- Job: close a cable duct on the side of a robot's turning frame and carry four sockets for two motors' external cables.
- Datum: x forward from the vertical axis, z up from the floor. The frame's sealing face is vertical, with a 16 mm land and a 1 mm gasket.
- M5 threads in the frame (x, z): (-84, 394), (-45, 357), (30, 357), (138, 370.5), (220, 420), (220, 500), (174, 531), (144, 465), (60, 431), (-30, 431).
- A 155 mm square motor, its corners rounded to 19 mm, stands out past the cover, centred at (53, 522).
- Power sockets, thread M25, at (118, 410) and (170, 410); signal sockets, thread M20, at (92, 378) and (186, 450). They are set in from inside with flanges 6 mm wider than the thread, and reach 8 mm behind their seat.
- A 21 mm harness bends behind them.
- An M6 clip post for the outside cables stands at (-25, 376).
- Abrasive slurry, knocks, IP67. Quantity: 1,500 a year.

The cover must bend round a motor, hold four sealed sockets and take knocks. A sand casting in A356 gives that shape at 1,500 a year without a costly die. Walls are 5 mm, or 4.3 mm round the screw notches, and the sides have 3° of draft.

The outline follows the screw line and has a hollow corner under the motor. Its edges stay about 5.5 mm from the motor's lower and front faces, and a little over 4 mm from the rounded corner between them.

Depth comes from the harness. At 64 mm high, the socket seats lie 58 mm above the rim, and the sockets' backs leave 50 mm for a 21 mm bundle and its bends. Low bosses thicken the wall at each socket. Both sides are then spot-faced to a flat 4 mm, so the O-ring and the nut each bear on machined metal. The outer spot face is wider than the boss, and leaves a narrow ring round it where the wall is only 3 mm.

Each M5 screw sits in a notch open to the edge, on 6 mm of metal, so a key reaches it. Seven notches open downward or sideways, and slurry drains away. The three at (-30, 431), (60, 431) and (174, 531) open upward and fall only 2° toward the cover's outer face, so slurry settles in them and must be rinsed out before it cakes. A 12 mm deep boss inside gives the clip post a blind thread.

The model, in CadQuery:

```python
"""Duct cover, drawn with its rim on z = 0 and its outside toward +z.

x is the brief's x, and y is the brief's z turned over: its (x, z) is (x, -z) here.
"""

import math
import cadquery as cq

PITCH = {6: 1}
TAP_DRILL = {6: 5}
CLEAR = {5: 5.5}


def polar(radius, angle, centre=(0, 0)):
    return centre[0] + radius * math.cos(math.radians(angle)), centre[1] + radius * math.sin(math.radians(angle))


# An outline is a list of corner circles (u, v, radius), anticlockwise; a negative radius is a hollow.
DUCT = [(-72, 369, 20), (100, 369, 20), (196, 418, 32), (204, 515, 24), (160, 515, 24), (108, 467, -28), (-72, 419, 20)]
DUCT_COVER = 64
DUCT_SCREWS = [(-84, 394), (-45, 357), (30, 357), (138, 370.5), (220, 420), (220, 500), (174, 531), (144, 465), (60, 431), (-30, 431)]
DUCT_SOCKETS = {"motor": [(118, 410), (170, 410)], "resolver": [(92, 378), (186, 450)]}  # for axes 1 and 2
SOCKET = {"motor": (23, 25), "resolver": (17, 20)}  # plug's thread, mounting thread
LEAD_POST = (-25, 376)


def tangents(circles, inset=0):
    """For each corner circle: where the outline meets it, its middle, and where it leaves."""
    circles = [(u, v, r - inset) for u, v, r in circles]
    normals = [math.degrees(math.atan2(b[1] - a[1], b[0] - a[0]) - math.acos((a[2] - b[2]) / math.dist(a[:2], b[:2]))) for a, b in zip(circles, circles[1:] + circles[:1])]
    arcs = []
    for k, (u, v, r) in enumerate(circles):
        turn = (normals[k] - normals[k - 1]) % 360 - 360 * (r < 0)
        arcs.append([polar(r, normals[k - 1] + turn * share, (u, v)) for share in (0, 0.5, 1)])
    return arcs


def nearest(circles, inset, spot):
    """The place on an outline that is closest to a spot."""
    arcs = tangents(circles, inset)
    places = []
    for (u, v, r), (first, middle, last), following in zip(circles, arcs, arcs[1:] + arcs[:1]):
        place = polar(abs(r - inset), math.degrees(math.atan2(spot[1] - v, spot[0] - u)), (u, v))
        if math.dist(place, middle) <= math.dist(first, middle):
            places.append(place)
        du, dv = following[0][0] - last[0], following[0][1] - last[1]
        share = ((spot[0] - last[0]) * du + (spot[1] - last[1]) * dv) / (du**2 + dv**2)
        share = min(1, max(0, share))
        places.append((last[0] + share * du, last[1] + share * dv))
    return min(places, key=lambda place: math.dist(place, spot))


def block(circles, start, end, inset=0, draft=0):
    """An outline drawn up from start to end; it narrows by draft."""
    arcs = tangents(circles, inset)
    sketch = cq.Workplane("XY", origin=(0, 0, start)).moveTo(*arcs[-1][2])
    for first, middle, last in arcs:
        sketch = sketch.lineTo(*first).threePointArc(middle, last)
    return sketch.close().extrude(end - start, taper=draft)


def discs(spots, diameter, start, end):
    return cq.Workplane("XY", origin=(0, 0, start)).pushPoints(spots).circle(diameter / 2).extrude(end - start)


def drill_point(d):
    return d / 2 * math.tan(math.radians(20))


def flipped(spots):
    return [(p[0], -p[1], *p[2:]) for p in spots[::-1]]


COVER_WALL = 5
SOCKET_SEAT, SOCKET_FACE = DUCT_COVER - 6, DUCT_COVER - 2
SOCKET_BOSSES = [(spot, SOCKET[kind][1] + 8, 3) for kind, spots in DUCT_SOCKETS.items() for spot in flipped(spots)] + [(*flipped([LEAD_POST]), 16, 12)]  # inside: place, diameter, height

outline = flipped(DUCT)
screws = flipped(DUCT_SCREWS)
draft, edge, screw, grip = 3, 9, 5, 6


def dimples(wall, floor):
    """A notch at each screw, open toward the nearest edge."""
    mouths = [nearest(outline, -6, spot) for spot in screws]
    return [block([(*spot, screw + 1), (*mouth, screw + 4)], floor, DUCT_COVER + 1, inset=-wall, draft=-2) for spot, mouth in zip(screws, mouths)]


skin = block(outline, 0, DUCT_COVER, draft=draft).faces(">Z").edges().fillet(edge)
for dimple in dimples(0, grip + 1.6):
    skin = skin.cut(dimple)

room = block(outline, 0, DUCT_COVER - COVER_WALL, inset=COVER_WALL, draft=draft).faces(">Z").edges().fillet(edge - COVER_WALL)
for dimple in dimples(COVER_WALL - 1, -1):
    room = room.cut(dimple)
for spot, d, high in SOCKET_BOSSES:
    boss = cq.Workplane("XY", origin=(*spot, DUCT_COVER - COVER_WALL - high)).circle(d / 2).extrude(COVER_WALL + high, taper=-3)
    room = room.cut(boss)

part = skin.cut(room)

# screw holes and the seats of their heads
part = part.cut(discs(screws, CLEAR[screw], 0, grip + 2))
part = part.cut(discs(screws, 2 * screw + 0.5, grip, grip + 1.6))

# sockets
for kind, spots in DUCT_SOCKETS.items():
    thread = SOCKET[kind][1]
    part = part.cut(discs(flipped(spots), thread + 11, SOCKET_SEAT - 3, SOCKET_SEAT))
    part = part.cut(discs(flipped(spots), thread + 11, SOCKET_FACE, SOCKET_FACE + 2))
    part = part.cut(discs(flipped(spots), thread + 0.5, SOCKET_SEAT - 1, SOCKET_SEAT + 5))

# lead post, tapped M6 from the outside
post = flipped([LEAD_POST])
tap, depth = 6, 8
drill, deep = TAP_DRILL[tap], depth + 3 * PITCH[tap]
tapped_hole = (
    cq.Workplane("XZ", origin=(*post[0], SOCKET_FACE))
    .polyline([(0, -deep - drill_point(drill)), (drill / 2, -deep), (drill / 2, -depth), (tap / 2, -depth), (tap / 2, 0), (0, 0)])
    .close()
    .revolve(360, (0, 0, 0), (0, 1, 0))
)
part = part.cut(discs(post, 13, SOCKET_FACE, SOCKET_FACE + 2)).cut(tapped_hole)

result = part
```
